This bracket links two gimbal motors round a ball-shaped drone camera.

Datum: ball centre; x to the right, y to the rear.

- Roll motor, behind: axis along y, front face at y = 43.
- Tilt motor, at the right: axis along x, outer face at x = 29.5.
- Both are 28 mm across and hollow, with four M2.5 threads on a 19 mm circle.
- The ball, 69 mm across, tilts about x. Its right side is flat at x = 28.5.
- A stop lug on that flat sweeps a ring from 33 to 38 mm in diameter, out to x = 33. It needs an edge about 10 mm above and below the tilt axis, toward the rear.
- A fixed stop lug round the roll motor fills the left half of a ring from 29 to 33 mm in diameter, forward to y = 39.5. It needs an edge about 10 mm above and below the roll axis, toward the right.
- Five leads of 0.7 mm go from the roll motor's hollow shaft to the tilt motor without touching the ball. Three pass on through its hollow shaft; two end on its outer face, 4 mm from the axis.
- Load: 0.15 kg at 2 g. Quantity: 60 a year.

A single arm round one side is enough for 3 N, and it lets the ball go in from the open side. It is printed in PA12, because the lead way changes sides inside the bend.

The arm is 4.5 mm thick and 20 mm wide, so its edges lie 10 mm from both axes, where the two lugs meet them. Round the tilt motor it widens to a 32 mm disc and round the roll motor to a 28 mm one, each just inside its lug's ring. Its rear leg begins at y = 38.5 and clears the ball by 4 mm.

At the side there is only 1 mm between arm and ball, too little for a lead. So the leads start in a groove 4 mm wide and 2.5 mm deep on the inside of the rear leg, pass out through a window in the bend, and run down the outside to the tilt motor's 10 mm hole. The bend's inner radius is 14 mm.

The model, in CadQuery:

```python
"""Roll arm. Reaches round the right of the ball from the roll motor to the tilt motor. The leads run in a groove and leave by a square-ended window in the bend."""

from math import cos, radians, sin
import cadquery as cq

CLEAR = {2: 2.4, 2.5: 2.9, 3: 3.4, 4: 4.5}  # ISO 273 medium
SERVO_D = 28
SERVO_H = 14
SERVO_PCD = 19
HUB_WAY_D = 10
ROLL_Y = 57
TILT_X = 29.5
YOKE_T = 4.5
YOKE_W = 20
ROLL_BEND_R, ROLL_GROOVE_W, ROLL_GROOVE_DEEP, ROLL_WINDOW = 14, 4, 2.5, (42, 80)  # the window lies between these angles of the bend

ROLL_FACE = ROLL_Y - SERVO_H

inner, outer = ROLL_FACE - YOKE_T, TILT_X + YOKE_T
bend_x, bend_y = TILT_X - ROLL_BEND_R, inner - ROLL_BEND_R
groove_end = bend_x + (ROLL_BEND_R + YOKE_T) * cos(radians(ROLL_WINDOW[1]))
back = cq.Workplane("XZ", origin=(0, ROLL_FACE, 0))
side = cq.Workplane("YZ", origin=(TILT_X, 0, 0))

part = (
    cq.Workplane("XY")
    .moveTo(0, inner)
    .lineTo(bend_x, inner)
    .tangentArcPoint((TILT_X, bend_y), relative=False)
    .lineTo(TILT_X, 0)
    .lineTo(outer, 0)
    .lineTo(outer, bend_y)
    .tangentArcPoint((bend_x, ROLL_FACE), relative=False)
    .lineTo(0, ROLL_FACE)
    .close()
    .extrude(YOKE_W / 2, both=True)
    .union(back.circle(SERVO_D / 2).extrude(YOKE_T))
    .union(side.circle((SERVO_D + 4) / 2).extrude(YOKE_T))
)
for plane in (back, side):
    part = part.cut(plane.polarArray(SERVO_PCD / 2, 45, 360, 4).circle(CLEAR[2.5] / 2).extrude(YOKE_T))
    part = part.cut(plane.circle(HUB_WAY_D / 2).extrude(YOKE_T))

# cable way
part = part.cut(
    cq.Workplane("XY")
    .moveTo(0, inner - 1)
    .rect(groove_end, ROLL_GROOVE_DEEP + 1, centered=False)
    .extrude(ROLL_GROOVE_W / 2, both=True)
)
reach = 2 * (ROLL_BEND_R + YOKE_T)
part = part.cut(
    cq.Workplane("XY", origin=(bend_x, bend_y, 0))
    .polyline([(0, 0), *[(reach * cos(radians(angle)), reach * sin(radians(angle))) for angle in ROLL_WINDOW]])
    .close()
    .extrude(ROLL_GROOVE_W / 2, both=True)
)

result = part
```
